Please design the arm that carries a front motor of a racing quadcopter. One shape must serve left and right, 400 a year.

Datum: the craft's middle, x forward, y left, in mm. The motor's axis is at (51, 66). It is held by four M2 screws on a 12 mm circle, the first at 26° from x, and its shaft's end, with a 6 mm clip, hangs 1.8 mm below its seat. The root is clamped between two plates out to about y = 17, by M3 screws at (22, 12) and (25, 4.5). Other arms begin at x = 16.5 and at y = 0.

An M3 screw at (31.75, 15.25) holds the circuit boards. Its head lies under the lower plate and it runs through a nut fixed in the upper one, so it clamps the plates too. It must stay in place when a broken arm is pulled out towards +y.

A light board in a sleeve 11 mm wide lies along the arm. A landing guard locates on the tip's edge and in an opening 8 to 15 mm ahead of the motor. Thrust is about 2 N upward. The shop has no carbon sheet.

The awkward demand is the board screw that stays while the arm leaves. A hole would trap the arm, so I cut an open notch, 3.3 mm wide, from the root's inner edge up to that screw. The arm then slides out once its own two screws are gone and the board screw, which also clamps the plates, is slackened by about a turn.

It is routed from 4 mm phenolic laminate. The outline is the same through the thickness, so the left arm turned over is the right one. The straight part is 13 mm wide, 2 mm more than the light board's sleeve.

Thrust bends it over 49 mm outside the clamp. To be safe I put the whole moment on the narrowest width: 2 × 49 = 98 N mm on 34.7 mm³, or 2.8 MPa. At about 100 MPa it breaks near 70 N, so it bears flight with ease but not a hard crash.

A 7 mm hole clears the shaft clip. The motor holes are slots that run outward from the 12 mm circle. A rounded window ahead of the motor takes the guard. The root stops 0.05 mm short of x = 16.5 and of y = 0.

The model, in CadQuery:

```python
"""Front arm. It slides in sideways between deck and clamp plate, until its root meets the other arms' roots; the stack stays on."""

import math
import cadquery as cq

ARM_T = 4
M2_HOLE, M3_HOLE, ARM_HOLE = 2.3, 3.3, 3.2
FRONT_MOTOR = (51, 66)
STACK_X, STACK_PITCH = 16.5, 30.5
STACK_HOLES = [(STACK_X + a * STACK_PITCH / 2, b * STACK_PITCH / 2) for a in (1, -1) for b in (-1, 1)]
TIP = [(9.3, -11, 6), (16, -17.5, 0.6), (20.3, -4.5, 28), (13.7, 8.3, 2), (6, 7, 5), (-0.4, 9.4, 2), (-2.4, 13, 3.4), (-8.7, 9.9, 3.4), (-7, 6.3, 2)]
FRONT_LOBE = [(-10, 3.4, 5), (-9.4, -0.7, 2), (-12.8, -2.3, 3.2), (-9.9, -8.4, 3.2)]
TIP_WINDOW = [(7.7, 1.2, 3.6), (7.7, -11.4, 4.2), (15.3, -11.4, 2.4), (15, 1.2, 3.6)]
MOTOR_PCD, SLOT_OUT, SLOT_ANGLE, SHAFT_RELIEF = 12, 9.3, 26, 7
FRONT_RUN = ((43, 41.5), 64, 13)
ROOT_GAP = 0.05
FRONT_ARM_SCREWS = [(22, 12), (25, 4.5)]


def moved(corners, to, turn=0):
    c, s = math.cos(math.radians(turn)), math.sin(math.radians(turn))
    return [(to[0] + x * c - y * s, to[1] + x * s + y * c, radius) for x, y, radius in corners]


def outline(corners):
    """A closed wire from corners (x, y, radius). Two radii that want more than their edge's length share it."""
    points, count = [cq.Vector(x, y) for x, y, _ in corners], len(corners)
    ways = [((points[k - 1] - p).normalized(), (points[(k + 1) % count] - p).normalized()) for k, p in enumerate(points)]
    halves = [a.getAngle(b) / 2 for a, b in ways]
    wants = [c[2] / math.tan(h) for c, h in zip(corners, halves)]
    shares = [min(1, (points[k] - points[k - 1]).Length / max(wants[k] + wants[k - 1], 1e-9)) for k in range(count)]
    cuts = [w * min(shares[k], shares[(k + 1) % count]) for k, w in enumerate(wants)]
    last = points[-1] + ways[-1][1] * cuts[-1]
    sketch = cq.Workplane("XY").moveTo(last.x, last.y)
    for p, (a, b), h, cut in zip(points, ways, halves, cuts):
        start, end = p + a * cut, p + b * cut
        if (start - last).Length > 1e-6:
            sketch = sketch.lineTo(start.x, start.y)
        if cut > 1e-6:
            middle = p + (a + b).normalized() * (cut * (1 - math.sin(h)) / math.cos(h))
            sketch = sketch.threePointArc((middle.x, middle.y), (end.x, end.y))
        last = end
    return sketch.close()


def run_edge(run, along, side, radius):
    """A corner on one edge of an arm's straight part."""
    middle, heading, width = run
    return moved([(along, side * width / 2, radius)], middle, heading)[0]


def notch(hole, first, last):
    """An arm's open notch round a stack screw, from its mouth's first corner to its last; each is (side, y)."""
    (x, y), w = hole, M3_HOLE / 2
    end = y + math.copysign(w, y)
    return [(x + first[0] * w, first[1], 1), (x + first[0] * w, end, w), (x + last[0] * w, end, w), (x + last[0] * w, last[1], 1)]


def arm(corners, motor, screws):
    window = outline(moved(TIP_WINDOW, motor)).extrude(ARM_T)
    mount = cq.Workplane("XY", origin=(*motor, 0))
    relief = mount.circle(SHAFT_RELIEF / 2).extrude(ARM_T)
    slots = (
        mount.polarArray((MOTOR_PCD / 2 + SLOT_OUT) / 2, SLOT_ANGLE, 360, 4)
        .slot2D(SLOT_OUT - MOTOR_PCD / 2 + M2_HOLE, M2_HOLE)
        .extrude(ARM_T)
    )
    holes = cq.Workplane("XY").pushPoints(screws).circle(ARM_HOLE / 2).extrude(ARM_T)
    return outline(corners).extrude(ARM_T).cut(window).cut(relief).cut(slots).cut(holes)


root = [(29, 26.5, 25), (STACK_X + ROOT_GAP, 16.5, 2), (STACK_X + ROOT_GAP, ROOT_GAP, 1), *notch(STACK_HOLES[1], (-1, ROOT_GAP), (1, 3)), (36.6, 3, 1.5), (38.6, 14, 10), (42, 21, 10)]
corners = [*root, run_edge(FRONT_RUN, -8, -1, 20), run_edge(FRONT_RUN, 8, -1, 20), *moved(TIP + FRONT_LOBE, FRONT_MOTOR), (42.2, 57.2, 2),
           run_edge(FRONT_RUN, 9, 1, 14), run_edge(FRONT_RUN, -5, 1, 20)]

result = arm(corners, FRONT_MOTOR, FRONT_ARM_SCREWS)
```
